Four of these parts keep rotor vibration out of a drone's camera mount. Each joins a fixed plate 1.2 mm thick to a carried plate 1.3 mm thick that lies 4 mm above it; both have a 5 mm hole on the damper's axis. The fixed plate is bare when the dampers go in and can be reached from both sides; the carried plate then comes on from above and can be reached from above only. Later a circuit board lies 3.2 mm above the carried plate, and the camera swings close below the fixed one. Together the four carry about 35 g. The rotors shake at about 85 Hz in a hover, so the mount should ring below 30 Hz, at any air temperature from 0 to 38 °C. It must go in without tools or loose fasteners, and 200,000 are needed a year.

To ring below 30 Hz with 35 g, the four together may be no stiffer than 0.035 × (2π × 30)² = 1,240 N/m, so each gets 0.31 N/mm. A solid rubber post in a 5 mm hole would be far too stiff at 4 mm long. I make a hollow bellows instead, 9.4 mm across with a wall of 0.5 mm at the belly and 0.57 mm in the flanks, which bends rather than squeezes.

Silicone of 30 Shore A is soft and changes little between 0 and 38 °C. The piece is pressed in a mould that parts along its axis, then stripped off its core; the 4 mm bore right through lets the core out.

At each end a 5 mm neck fills the plate's hole, and a 6.4 mm head holds behind it. The heads taper back to 5 mm to enter the holes, but alone they don't go in by hand. Each is 1.2 mm long, no more than its plate's thickness, so without a tail nothing stands out of the hole to pull until the head is through; pushed, it jams, since its 19.6 mm² of rubber fill the hole. So each head has a tail to pull by, 5 mm across and 10 mm long, of which at least 8.7 mm stands out beyond the plate before the head goes in. The 4 mm bore carries on through it, and a groove 0.2 mm deep at its root lets it tear off by hand, flush with the head, before the circuit board and the camera go in. Stiffness is to be tested on samples, and so is the groove: it leaves 0.3 mm of wall, 4.1 mm² against 7.1 mm² in the rest of the tail, to carry the whole pull. If it tears before the head is through, the ridge that forms it in the mould must be ground lower.

The model, in CadQuery:

```python
"""Damper."""

import cadquery as cq

DECK = 37
DECK_UNDER = DECK - 1.2
YOKE_T = 1.3
DAMPER_NECK = 5
DAMPER_D = 9.4
DAMPER_WALL = 0.5
DAMPER_H = 4
DAMPER_TAIL = 10
DAMPER_GROOVE = 0.2


def turned(*levels):
    """A round solid through levels (height, diameter)."""
    section = [(0, levels[0][0]), *((d / 2, z) for z, d in levels), (0, levels[-1][0])]
    return cq.Workplane("XZ").polyline(section).close().revolve(360, (0, 0, 0), (0, 1, 0))


def bellows(*levels):
    """Levels (height, diameter) of a damper's lower half, and those of the upper."""
    return [*levels, *((DAMPER_H - z, d) for z, d in reversed(levels))]


def damper_room():
    bore, belly = DAMPER_NECK - 2 * DAMPER_WALL, DAMPER_D - 2 * DAMPER_WALL
    return turned(*bellows((-20, bore), (0.7, bore), (1.5, belly - 0.55), (1.75, belly)))


deck, plate, head = DECK - DECK_UNDER, DAMPER_H + YOKE_T, DAMPER_NECK + 1.4
root = DAMPER_NECK - 2 * DAMPER_GROOVE
# A tail pulls each head through its plate, then tears off at the groove
damper = turned(
    (-deck - 1.2 - DAMPER_TAIL, DAMPER_NECK), (-deck - 1.2 - DAMPER_GROOVE, DAMPER_NECK), (-deck - 1.2, root),
    (-deck - 1.2, DAMPER_NECK), (-deck - 0.4, head), (-deck, head), (-deck, DAMPER_NECK),
    *bellows((0, DAMPER_NECK), (0, DAMPER_NECK + 1), (0.5, DAMPER_NECK + 1), (1, DAMPER_D - 1), (1.5, DAMPER_D)),
    (plate, DAMPER_NECK), (plate, head), (plate + 0.4, head), (plate + 1.2, DAMPER_NECK),
    (plate + 1.2, root), (plate + 1.2 + DAMPER_GROOVE, DAMPER_NECK), (plate + 1.2 + DAMPER_TAIL, DAMPER_NECK),
)

result = damper.cut(damper_room())
```
